In a hand-operated switch drive, a forked crank pulls a flat link. This pin joins them.

- The fork has two cheeks, each 2 mm thick and 3 mm apart, with 6.2 mm holes.
- The link between them is 2.5 mm thick, also with a 6.2 mm hole.
- If one pole of the switch jams, this link alone may pull with up to 3.7 kN.
- With the switch open, live copper stands 15 mm to each side of the fork's mid-plane. The pin is earthed and must leave 8 mm of air, so it has 7 mm on each side.
- It is fitted from one side by hand and has to come out again for service.
- Quantity: 20,000 a year.

Room along the axis decides this pin. A bolt with a nut would stand out too far, so it has a low head at one end and an E-clip at the other.

The shank is 6 mm in diameter. In double shear, 3.7 kN gives 3,700 / (2 x 28.3) = 65 MPa, which soft C10C carries easily. That steel suits cold heading, which forms the 10 x 1.8 mm head in one blow and wastes no bar.

The fork is 7 mm wide outside. The clip's groove, 5 mm in diameter and 0.75 mm wide, starts 7.3 mm from the head, so the pin has 0.3 mm of end play. It is rolled in after heading. The shank ends at 9.2 mm, just far enough past the groove to back the clip.

From the fork's mid-plane, the head reaches 5.3 mm and the tip 5.7 mm, both inside the 7 mm limit. A 0.4 mm chamfer leads the tip into the holes.

The part in OpenSCAD (millimetres):

```openscad
// Link pin.

$fn = 96;

PIN_CLIP = [5, 11, 0.7];
END_PLAY = 0.3;
CRANK_T = 2;
FORK_GAP = 3;
PIN_D = 6;
PIN_HEAD_D = 10;
PIN_HEAD_H = 1.8;
PIN_L = 9.2;
PIN_CHAMFER = 0.4;
FORK_HALF = FORK_GAP / 2 + CRANK_T;
PIN_GROOVE = [2 * FORK_HALF + END_PLAY, PIN_CLIP[2] + 0.05];

module pin() {
    rotate_extrude()
        polygon([
            [0, -PIN_HEAD_H],
            [PIN_HEAD_D / 2 - PIN_CHAMFER, -PIN_HEAD_H],
            [PIN_HEAD_D / 2, -PIN_HEAD_H + PIN_CHAMFER],
            [PIN_HEAD_D / 2, 0],
            [PIN_D / 2, 0],
            [PIN_D / 2, PIN_GROOVE[0]],
            [PIN_CLIP[0] / 2, PIN_GROOVE[0]],
            [PIN_CLIP[0] / 2, PIN_GROOVE[0] + PIN_GROOVE[1]],
            [PIN_D / 2, PIN_GROOVE[0] + PIN_GROOVE[1]],
            [PIN_D / 2, PIN_L - PIN_CHAMFER],
            [PIN_D / 2 - PIN_CHAMFER, PIN_L],
            [0, PIN_L]
        ]);
}

pin();
```
